- Air inlet along the front of a safety cabinet's work surface. About 985 m³/h passes down through it.
- Datum: the work tray's front edge, the top of its rim and the middle of the width.
- The grille's top is level with the rim. Room: 117 mm forwards from the tray, and 1178 mm between side walls.
- It rests on four flat bearers, 13.5 mm below the rim and 22 mm wide, starting at x = -526, -190, 170 and 500. They reach 115.5 mm forwards.
- A forearm may press on it with 100 N.
- It is lifted out by hand for cleaning, without tools, once the tray's front edge has been tilted up.
- Wiped with ethanol and bleach. 2,000 a year.

A shallow channel, 1170 × 113 mm, drops into the gap with 4 mm to spare at each end. Its long edges are turned down 13.5 mm, so it stands on the bearers at the right height and needs no fasteners. It can slide forwards until its front lip is 115.5 to 117 mm from the tray: that is just off the bearers, and with a plain lip the front would drop 12 mm. So the foot of each lip is folded 8 mm inwards, with the lip still 13.5 mm high overall; 6.5 mm of the front foot then stays over the bearers. Both lips have a foot because the grille can be put back either way round after cleaning.

Those lips also carry the forearm. Over the widest free span, 338 mm, 100 N gives 8450 N mm; the two 1.5 × 13.5 mm lips alone have 91 mm³, so about 93 MPa.

The air passes 288 slots of 42 × 4 mm in two rows, 47,400 mm² in all, at 5.8 m/s. Slots run front to back with 4 mm webs. So many equal holes suit a turret punch with a cluster tool, three slots to a stroke; a press brake then folds the feet, and after them the lips, with a gooseneck punch that clears the feet. The sheet is 1.5 mm 304 with brushed faces. Ethanol doesn't harm it, but bleach pits it unless it is wiped off with water each time.

The part in build123d (millimetres):

```python
"""Grille. The origin is the middle of its top, 58.5 mm in front of the tray's edge; forwards is -y."""

from itertools import pairwise
from build123d import *

T = 1.5
SEAL = 20
M5 = 5.5
WORK = 97
TRAY_X = 585
DISH = 12
GRILLE_REAR, GRILLE_FRONT, GRILLE_SLOT, GRILLE_PITCH, GRILLE_COUNT = -642, -755, (42, 4), (8, 48), (144, 2)
BEARER = WORK - DISH - T  # top of the tray supports
FOOT = 8  # folded inwards under each lip: slid fully forwards, the grille still stands on the supports


def folded(*points, t=T, r=None):
    """Sketches the section of a folded sheet. It lies left of the line through the points; r: inside radii."""
    line = [Vector(p) for p in points]
    left = [(b - a).normalized().rotate(Axis.Z, 90) for a, b in pairwise(line)]
    other = [p + (m + n) * (t / (1 + m.dot(n))) for p, m, n in zip(line, left[:1] + left, left + left[-1:])]
    with BuildSketch() as section:
        Polygon(*line, *other[::-1], align=None)
        for k, radius in enumerate(r or [t] * (len(line) - 2), 1):
            corners = (other[k], line[k]) if left[k - 1].cross(left[k]).Z > 0 else (line[k], other[k])
            for corner, size in zip(corners, (radius, radius + t)):
                fillet(section.vertices().sort_by_distance(corner)[0], size)
    add(section.sketch)


size = (2 * TRAY_X, GRILLE_REAR - GRILLE_FRONT)
lip = WORK - BEARER
slot = GRILLE_SLOT
pitch = GRILLE_PITCH
count = GRILLE_COUNT
studs = ()
hole = M5
flanged = False

y = size[1] / 2
field = Face(Rectangle(size[0], size[1] - 6 * T).wire(), GridLocations(*pitch, *count) * SlotOverall(*slot, rotation=90).wire())
with BuildPart() as channel:
    with BuildSketch(Plane.YZ):
        folded(*([(y + SEAL, T - lip), (y, T - lip)] if flanged else [(y - FOOT, -lip), (y, -lip)]), (y, 0), (y - 3 * T, 0))
        mirror(about=Plane.YZ)
    extrude(amount=size[0] / 2, both=True)
    extrude(field, amount=T, dir=(0, 0, -1))
    if studs:
        with Locations(*studs):
            Hole(hole / 2)

result = channel.part
```
